Four battery packs ride in the nose, two on each side of the steering column, and need something to stand on. Coordinates: x aft from the spinner's tip, y from the centreline, z from the ground.

The support is glued between two walls at x 361 and 450. Its top must be at z 464, level with a sill over which the packs slide aft. The outer shells' insides are at y ±149 in front and ±152 behind; they come off, so don't touch them. At each side an aluminium angle, 34 mm long and centred at x 405.5, is glued on top from y 130 outward, and takes two of the shell's screws.

Each pack is 75 × 44 × 65 mm and 0.45 kg, centred at x 410, y ±54 and ±100. A 20 mm strap goes round each pair. The steering column has a 49 mm spring at x 401, and two plates that reach from x 376 to 426 and out to y ±29.5. A 9 mm hose passes at x 436, y −136. Under the support two round steel weights reach from x 361 to 416, with their tops at y ±94, z 457. Landings reach 6 g. Thirty a year.

At 6 g the four packs press with 106 N over a span of only 89 mm. A 6 mm birch plywood plate sees about 1 MPa, so the thickness serves the glued edges more than strength. It is cut by laser. It can't be thicker, for the straps, 1 mm thick, already fill the gap above the weights.

One window of 54 × 64 mm does two jobs. It passes the spring and the two plates, with 0.7 mm left at its rounded corners, and its side edges lie exactly at the packs' inner faces, so the straps go down there too. Only the outer runs of the straps need slots of their own, at y ±122 to ±128.

The top is plain, with no lip, because the packs must slide out aft. The outer edges stop 0.6 mm short of the removable shells. A 12 mm hole gives the hose 1.5 mm all round.

CAD program (OpenSCAD, mm):

```openscad
// Battery shelf. Its underside is z = 0 here, and lies 458 above the ground.

$fn = 96;

SIDES = [-1, 1];
PLY = 6;
THICK_PLY = 9;
SLOT_PLAY = 0.2;
NOSE_X = 352;
BULKHEAD_X = 450;
FIREWALL_BACK = NOSE_X + THICK_PLY;
STEER_X = 401;
VENT_HOSE = 9;
BATTERY_WIDTH = 44;
BATTERY_X = 410;
BATTERY_2_Y = 54;
BATTERY_1_Y = 100;

// half the shelf's width, 0.6 clear of the hull's inside
FIREWALL_HALF = 148.2024;
BULKHEAD_HALF = 151.5035;

VENT_DROP = [436, -136];
STRAP_WIDTH = 20;
PACK_INNER = BATTERY_2_Y - BATTERY_WIDTH / 2;
PACK_OUTER = BATTERY_1_Y + BATTERY_WIDTH / 2;


// A rectangle between two ranges; radius rounds its corners.
module patch(x, y, radius = 0) {
    translate([x[0], y[0]])
        offset(r = radius)
            translate([radius, radius])
                square([x[1] - x[0] - 2 * radius, y[1] - y[0] - 2 * radius]);
}

module strap_slots(x, edge) {
    width = STRAP_WIDTH + SLOT_PLAY;
    for (side = SIDES)
        translate([x, side * (edge + PLY / 2)])
            square([width, PLY], center = true);
}

linear_extrude(PLY)
    difference() {
        polygon([
            [FIREWALL_BACK, -FIREWALL_HALF],
            [BULKHEAD_X, -BULKHEAD_HALF],
            [BULKHEAD_X, BULKHEAD_HALF],
            [FIREWALL_BACK, FIREWALL_HALF]
        ]);
        // for the steering column's spring and plates, and the straps' inner runs
        patch([STEER_X - 27, STEER_X + 27], [-PACK_INNER, PACK_INNER], 6);
        translate(VENT_DROP)
            circle(d = VENT_HOSE + 3);
        strap_slots(BATTERY_X, PACK_OUTER);
    }
```
